These are the plain rear wheels under the feet of a small walking toy. They only roll; grip comes from elsewhere, so drag should be low.

Two wheels are fixed on each 2 mm knurled steel axle, and the axle turns in the sole. Its centre is 5 mm above the floor, and the sole's underside is 1.5 mm above it. Each wheel passes through a window 4.5 mm wide and 10 mm long, centred under the axle. The window's upper edge lies 2 mm below the axle's centre. Next to the wheel, a bearing rib stands 2.4 mm from its middle plane.

The surface is a table or a hard floor. Should a child press on the heel, one wheel can see 10 N. The wheels are pushed on by hand press, either way round if possible. With four in a toy, we need 400,000 a year.

Axle height fixes the diameter at 10 mm. In the window that leaves about 0.4 mm at each end, since the wheel is only 9.2 mm long at the window's upper edge. A width of 4 mm leaves 0.25 mm on each side, and 0.4 mm to the bearing rib.

Hard ABS rolls with little drag and needs no tyre. At 400,000 a year it is moulded, parted in the middle plane.

Both faces are dished 1 mm deep between hub and rim. The section becomes a 2 mm web with a hub wall of 1 mm and a rim of about 1.3 mm, so the wheel cools without the sink marks of a solid disc and stays round. The hub keeps the full 4 mm of length on the axle, which holds the wheel square.

The bore is 1.98 mm, for a light press on the knurl, with a lead-in at both ends. As both sides are alike, the operator can fit it either way round.

The model, in FreeCAD:

```python
"""Wheel."""

import FreeCAD as App
import Part
from FreeCAD import Vector

LEAD_IN = 0.3
KNURLED = 0.02
WHEEL_D = 10
WHEEL_W = 4
AXLE_D = 2
diameter = WHEEL_D
dish = 1

hole, half = (AXLE_D - KNURLED) / 2, WHEEL_W / 2
face = [
    (hole, half - LEAD_IN),
    (hole + LEAD_IN, half),
    (2, half),
    (2.2, half - dish),
    (diameter / 2 - 1.4, half - dish),
    (diameter / 2 - 1.2, half),
    (diameter / 2 - 0.3, half),
    (diameter / 2, half - 0.3),
]
points = [Vector(r, 0, -z) for r, z in face] + [Vector(r, 0, z) for r, z in face[::-1]]
profile = Part.Face(Part.makePolygon(points + points[:1]))
wheel = profile.revolve(Vector(0, 0, 0), Vector(0, 0, 1), 360)

result = wheel
Part.show(result)
```
